Please design the piece that holds two backup cells on the inside of a robot's side panel. The cells are 14.5 mm across and 50.5 long. They stand upright against the panel, side by side, with their centres 7.35 mm either side of the datum, which is the point on the panel midway between them at half their length. Two M4 threads in the panel lie level with the datum, 26 mm to each side. A foam pad, 27 × 24 × 5 mm, goes over the cells and should be squeezed by 1.5 mm. Leads leave the top of each cell, 2 mm either side of its centre, and must stay free. Panel and cells go in together through a window 75 mm wide. The cells are changed every few years, and must not slide out lengthwise. The place is dry. We need 300 a year.

The cells need holding in three directions with two screws, so I make one bent strap. It is laser cut from 1 mm DC01, bent six times and zinc plated; at 300 a year that needs no tool of its own.

The strap is 24 mm wide, like the pad. Its channel is 18 mm deep: 14.5 for the cell and 3.5 for the squeezed foam. Inside it is 29.4 mm wide, which leaves 0.1 mm beside each cell. The ears end 32 mm from the middle, so the whole is 64 mm wide and passes the window.

Foam alone would let the cells creep lengthwise. A finger 7 mm wide therefore folds over each end, with 0.4 mm of play. It stands between the two cells and covers the inner edge of both, so one finger stops two cells. Its side is 3.5 mm from the middle, and the nearest lead is centred at 5.35 mm, so the leads stay clear.

The part in CadQuery (millimetres):

```python
"""Battery strap."""

import cadquery as cq

CELL_D, CELL_LENGTH, STRAP_SHEET, STRAP_WIDTH = 14.5, 50.5, 1, 24
PAD_THICK, PAD_SQUEEZE = 5, 1.5
STRAP_TAPS = [(u, 0) for u in (-26, 26)]
M4_CLEAR = 4.5

STRAP_HALF, STRAP_SIDE, STRAP_DEPTH = 32, CELL_D + 0.2, CELL_D + PAD_THICK - PAD_SQUEEZE
FINGER_WIDTH, FINGER_LENGTH, FINGER_Z = 7, 14, CELL_LENGTH / 2 + 0.4  # a finger over each end of the cells

t, half = STRAP_SHEET, STRAP_SIDE
near = cq.selectors.NearestToPointSelector

strap = (
    cq.Workplane("XY")
    .polyline([(-STRAP_HALF, 0), (-half, 0), (-half, -STRAP_DEPTH), (half, -STRAP_DEPTH), (half, 0), (STRAP_HALF, 0), (STRAP_HALF, -t), (half + t, -t),
               (half + t, -STRAP_DEPTH - t), (-half - t, -STRAP_DEPTH - t), (-half - t, -t), (-STRAP_HALF, -t)])
    .close()
    .extrude(STRAP_WIDTH / 2, both=True)
)
for x, y, radius in ((half, -STRAP_DEPTH, t), (half + t, -t, t), (half, 0, 2 * t), (half + t, -STRAP_DEPTH - t, 2 * t)):
    strap = strap.edges(near((x, y, 0)) + near((-x, y, 0))).fillet(radius)

tip = FINGER_LENGTH - STRAP_DEPTH
fingers = (
    cq.Workplane("YZ")
    .polyline([(tip, -FINGER_Z - t), (-STRAP_DEPTH - t, -FINGER_Z - t), (-STRAP_DEPTH - t, FINGER_Z + t), (tip, FINGER_Z + t),
               (tip, FINGER_Z), (-STRAP_DEPTH, FINGER_Z), (-STRAP_DEPTH, -FINGER_Z), (tip, -FINGER_Z)])
    .close()
    .extrude(FINGER_WIDTH / 2, both=True)
)
for y, z, radius in ((-STRAP_DEPTH, FINGER_Z, t), (-STRAP_DEPTH - t, FINGER_Z + t, 2 * t)):
    fingers = fingers.edges(near((0, y, z)) + near((0, y, -z))).fillet(radius)

strap = strap.union(fingers)
result = strap.faces(">Y").workplane(origin=(0, 0, 0)).pushPoints(STRAP_TAPS).hole(M4_CLEAR)
```
